- Turned by hand to steer a grinder's belt: it carries the idler's shaft and should tilt the idler 0.5 to 1.5 degrees each way.
- Datum: middle of the slider that holds it. The slider is 35 wide, with a split 32 bore pinched by an M8 bolt. The bolt crosses at the datum, 16 from the bore's axis, in an 8.5 hole.
- The handle must turn when eased, hold when pinched, and never slide out.
- Idler: middle 70.5 to the right, on a standing shaft of 15, which must come out for bearing changes.
- A lever with a split 32 eye, 12.7 thick, clamps on 66.5 to the left.
- Belt pull on the idler: up to 340 N. Gritty hands, 150 a year.

A skewed socket does the steering. The handle is a plain round bar, and the 15 bore in its right end leans 1 degree, aimed so that the idler's middle stays on the handle's axis. A quarter turn either way then tilts the idler 1 degree without shifting it.

The socket is 28 deep, and the lean still leaves a 7.4 wall at its floor. An M8 set screw at 30, clear of the slider, holds the shaft.

I turn it from free-cutting steel, 0.04 under 32 and 121 long, and blacken it. A round groove of 4.25 radius at the datum lets the pinch bolt pass through the bore's edge, so the bolt also stops the handle sliding out. The groove leaves 23.5 of solid bar. Even with the full lever, 340 N x 70.5 = 24 Nm, that is 19 MPa.

The left 60 has four shallow rings. Only the stretch between lever and slider is knurled for grip, from 59 to 22 left of the datum: a rolled knurl swells the bar by a few tenths, and the lever's 32 eye would no longer slide on.

CAD program (FreeCAD, mm):

```python
"""Tracking handle."""

import FreeCAD as App
import Part
from FreeCAD import Vector

EDGE = 0.5
PLAY = 0.04
WHEEL_X = 110.5
GUIDE_X = 40
PINCH_AT = 16
HANDLE_D, HANDLE_ENDS, KNURL_L, RINGS, RING_W, RING_DEPTH, HANDLE_SCREW_AT = 32, (-82, 39), 60, 4, 1, 0.6, 30
SKEW = 1
SOCKET_DEPTH = 28
GROOVE_R = 4.25
IDLER_X = WHEEL_X - GUIDE_X
IDLER_SHAFT_ENDS = (HANDLE_ENDS[1] - SOCKET_DEPTH - IDLER_X, 27)  # it stands on the socket's floor
IDLER_BEARING = (15, 21.4, 35, 11)
SKEWED = App.Placement(Vector(0, 0, IDLER_X), App.Rotation(Vector(0, 1, 0), SKEW))  # the idler's middle, on the handle


def handle_screw():
    """On the idler's axis, with z toward the set screw."""
    return SKEWED * App.Placement(Vector(0, 0, HANDLE_SCREW_AT - IDLER_X), App.Rotation(Vector(0, 1, 0), -90))


(left, right), d = HANDLE_ENDS, HANDLE_D - PLAY
ring_pitch = KNURL_L / (RINGS + 1)  # the rings share the left 60; the knurl, which is shorter, is not drawn

groove = Part.makeTorus(PINCH_AT, GROOVE_R)

rings = []
for i in range(RINGS):
    base = Vector(0, 0, left + (i + 1) * ring_pitch - RING_W / 2)
    outer = Part.makeCylinder(d / 2 + RING_DEPTH, RING_W, base)
    inner = Part.makeCylinder(d / 2 - RING_DEPTH, RING_W, base)
    rings.append(outer.cut(inner))

socket = Part.makeCylinder(IDLER_BEARING[0] / 2, -IDLER_SHAFT_ENDS[0], Vector(0, 0, IDLER_SHAFT_ENDS[0]))
socket.Placement = SKEWED

screw_hole = Part.makeCylinder(8 / 2, d)
screw_hole.Placement = handle_screw()

handle = Part.makeCylinder(d / 2, right - left, Vector(0, 0, left))
end_edges = [e for e in handle.Edges if isinstance(e.Curve, Part.Circle)]
handle = handle.makeChamfer(2 * EDGE, end_edges)
handle = handle.cut([groove, *rings, socket, screw_hole])

result = handle
Part.show(result)
```
